Design the rim of a power wheelchair's 260 mm drive wheel, 600 a year, which carries 1.4 kN over a kerb and 50 N m of peak torque from an overhung shaft. With the wheel's middle plane as datum and outboard positive, the 17 mm shaft has a shoulder at -28 mm, a 5 mm key 32 mm long, and a nut and washer that clamp at +14 mm under a round cap of 52 mm. The solid tyre is stretched over a 172 mm seat from -28 to +23 mm and is kept on at the inboard end by a bolted ring with three M5 screws on a 154 mm circle; the frame's bolts reach to 45 mm inboard of the datum, and the outer face is on show.

A dished shape with a hub, spokes and a tyre seat suits a sand casting in A356; milling it from solid would turn most of the block into chips.

- **Tyre:** a 186 mm flange outboard stops it. The inboard end stays open, so the tyre slides on before the ring is screwed to three cast bosses.
- **Web:** it is 10 mm thick and lies at the outer face, with three spokes 38 mm wide. Each has a recess 5 mm deep.
- **Hub:** it is 42 mm long, the full distance from shoulder to washer, and supports the whole key. At 50 N m the keyway's flank sees about 92 MPa: 5.9 kN on the 32 mm of key, which stands 2 mm out of the shaft. As cast, A356 yields at about 85 MPa, so the rim must be heat-treated to T6, which yields at about 165 MPa.
- **Casting:** the walls lean by 1 to 2°, so the pattern draws. Both ends carry 1.5 mm of stock; the face is turned bright, the bore reamed and the keyway broached.

The model, in FreeCAD:

```python
"""Rear rim."""

import math

import FreeCAD as App
import Part
from FreeCAD import Vector

EDGE = 1
LEAD = 0.5  # lead-in of seats and pins
DRAFT = 1.5
PITCH = {2: 0.4, 3: 0.5, 4: 0.7, 5: 0.8, 6: 1, 8: 1.25, 10: 1.5, 12: 1.75}
CORE = {2: 1.6, 3: 2.5, 4: 3.3, 5: 4.2, 6: 5, 8: 6.8, 10: 8.5}  # tapping drills

ORIGIN = Vector(0, 0, 0)
RIM_D, RIM_SEAT_D, RIM_FACE, RIM_BACK, RIM_WEB, RIM_WALL = 186, 172, 33, -28, 23, 5
HUB_D, HUB_SEAT, CAP_D, SHAFT_D, SHAFT_KEY, KEYWAY = 42, 14, 52, 17, 5, 2.3  # 17 mm shaft with a DIN 6885 key 5 x 5
SPOKES, SPOKE_W, SPOKE_RECESS, RIM_LEAN = 3, 38, 27, 1.1
RING_PCD = 154


def rounded(corners):
    """A closed wire through (x, y) or (x, y, radius) corners."""
    points = [Vector(c[0], c[1], 0) for c in corners]
    bends = []
    for i, c in enumerate(corners):
        p = points[i]
        if len(c) > 2:
            u = (points[i - 1] - p).normalize()
            v = (points[(i + 1) % len(points)] - p).normalize()
            half = u.getAngle(v) / 2
            t = c[2] / math.tan(half)
            middle = p + (u + v).normalize() * (c[2] / math.sin(half) - c[2])
            bends.append((p + u * t, middle, p + v * t))
        else:
            bends.append((p,))
    edges = []
    for bend, following in zip(bends, bends[1:] + bends[:1]):
        if len(bend) > 1:
            edges.append(Part.Arc(*bend).toShape())
        edges.append(Part.LineSegment(bend[-1], following[0]).toShape())
    return Part.Wire(edges)


def turned(profile):
    """A solid of revolution about Z through (radius, z) or (radius, z, corner radius) points."""
    face = Part.Face(rounded(profile)).rotated(ORIGIN, Vector(1, 0, 0), 90)
    return face.revolve(ORIGIN, Vector(0, 0, 1), 360)


def bore(d, depth, lead=0):
    mouth = [(d / 2 + lead, 0), (d / 2, -lead)] if lead else [(d / 2, 0)]
    return turned([(0, 0), *mouth, (d / 2, -depth), (0, -depth)])


def tapped(m, depth):
    """A blind thread, with its core drilled three pitches deeper."""
    core, end = CORE[m] / 2, -depth - 3 * PITCH[m]
    return turned([(0, 0), (m / 2, 0), (m / 2, -depth), (core, -depth), (core, end), (0, end - 0.6 * core)])


def under(cutter, x, z):
    """The cutter turned over, to work upwards from (x, 0, z)."""
    return cutter.transformed(App.Placement(Vector(x, 0, z), App.Rotation(Vector(1, 0, 0), 180)).toMatrix())


def around(shape):
    """A copy of the shape for each spoke."""
    return [shape.rotated(ORIGIN, Vector(0, 0, 1), 180 + 360 * k / SPOKES) for k in range(SPOKES)]


def pad(x, length, width, radius, z, grow=0):
    """A rounded rectangle about (x, 0, z), grown on all sides."""
    a, b, r = length / 2 + grow, width / 2 + grow, radius + grow
    return rounded([(x - a, -b, r), (x + a, -b, r), (x + a, b, r), (x - a, b, r)]).translated(Vector(0, 0, z))


slope, face = math.tan(math.radians(DRAFT)), RIM_FACE - RIM_WEB
seat, inside, hub, cap = RIM_SEAT_D / 2, RIM_SEAT_D / 2 - RIM_WALL, HUB_D / 2, CAP_D / 2


def window(z, shrink=0):
    """The outline between a spoke along X and the next one, shrunk on all sides."""
    small, large = cap + 7 + shrink, inside - 3.5 - shrink
    side, r = SPOKE_W / 2 + shrink, 5 - shrink
    # centres of the corners beside the first spoke
    near = Vector(math.sqrt((small + r) ** 2 - (side + r) ** 2), side + r, 0)
    far = Vector(math.sqrt((large - r) ** 2 - (side + r) ** 2), side + r, 0)
    down = Vector(0, -1, 0)
    inward = near * (-1 / near.Length)
    outward = far * (1 / far.Length)
    a = [near + inward * r, near + (inward + down).normalize() * r, near + down * r]
    b = [far + down * r, far + (down + outward).normalize() * r, far + outward * r]
    # the same corners beside the next spoke
    half = math.pi / SPOKES
    middle = Vector(math.cos(half), math.sin(half), 0)
    normal = Vector(-math.sin(half), math.cos(half), 0)
    c = [p - normal * (2 * p.dot(normal)) for p in reversed(b)]
    d = [p - normal * (2 * p.dot(normal)) for p in reversed(a)]
    curves = [
        Part.Arc(*a),
        Part.LineSegment(a[2], b[0]),
        Part.Arc(*b),
        Part.Arc(b[2], middle * large, c[0]),
        Part.Arc(*c),
        Part.LineSegment(c[2], d[0]),
        Part.Arc(*d),
        Part.Arc(d[2], middle * small, a[0]),
    ]
    return Part.Wire([curve.toShape() for curve in curves]).translated(Vector(0, 0, z))


part = turned([(0, RIM_BACK), (hub - RIM_LEAN, RIM_BACK), (hub, HUB_SEAT - 6, 3), (cap + 5, HUB_SEAT - 6, 3), (cap + 5.5, RIM_WEB, 2), (inside - RIM_LEAN, RIM_WEB, 2),
               (inside, RIM_BACK), (seat - RIM_LEAN, RIM_BACK), (seat, RIM_WEB), (RIM_D / 2, RIM_WEB), (RIM_D / 2 - face * slope, RIM_FACE, 2), (0, RIM_FACE)])

# bosses for the ring's screws
grow = (RIM_WEB - RIM_BACK) * math.tan(math.radians(1.2))
boss = Part.makeLoft([pad(RING_PCD / 2, 10, 10, 2, RIM_BACK), pad(RING_PCD / 2, 10, 10, 2, RIM_WEB, grow)], True, True)
part = part.fuse(around(boss)).removeSplitter()

windows = around(Part.makeLoft([window(RIM_FACE), window(RIM_WEB, face * slope)], True, True))
recesses = around(Part.makeLoft([pad(57, 44, SPOKE_RECESS, 4, RIM_FACE), pad(57, 44, SPOKE_RECESS, 4, RIM_FACE - 5, -5 * slope)], True, True))
part = part.cut(windows)
part = part.cut(recesses)

part = part.cut(bore(CAP_D, RIM_FACE - HUB_SEAT, EDGE).translated(Vector(0, 0, RIM_FACE)))
part = part.cut(under(bore(SHAFT_D, HUB_SEAT - RIM_BACK, LEAD), 0, RIM_BACK))
part = part.cut(around(under(tapped(5, 11), RING_PCD / 2, RIM_BACK)))
part = part.cut(Part.makeBox(SHAFT_D / 2 + KEYWAY, SHAFT_KEY, 2 * RIM_FACE, Vector(0, -SHAFT_KEY / 2, -RIM_FACE)))

result = part.removeSplitter()
Part.show(result)
```
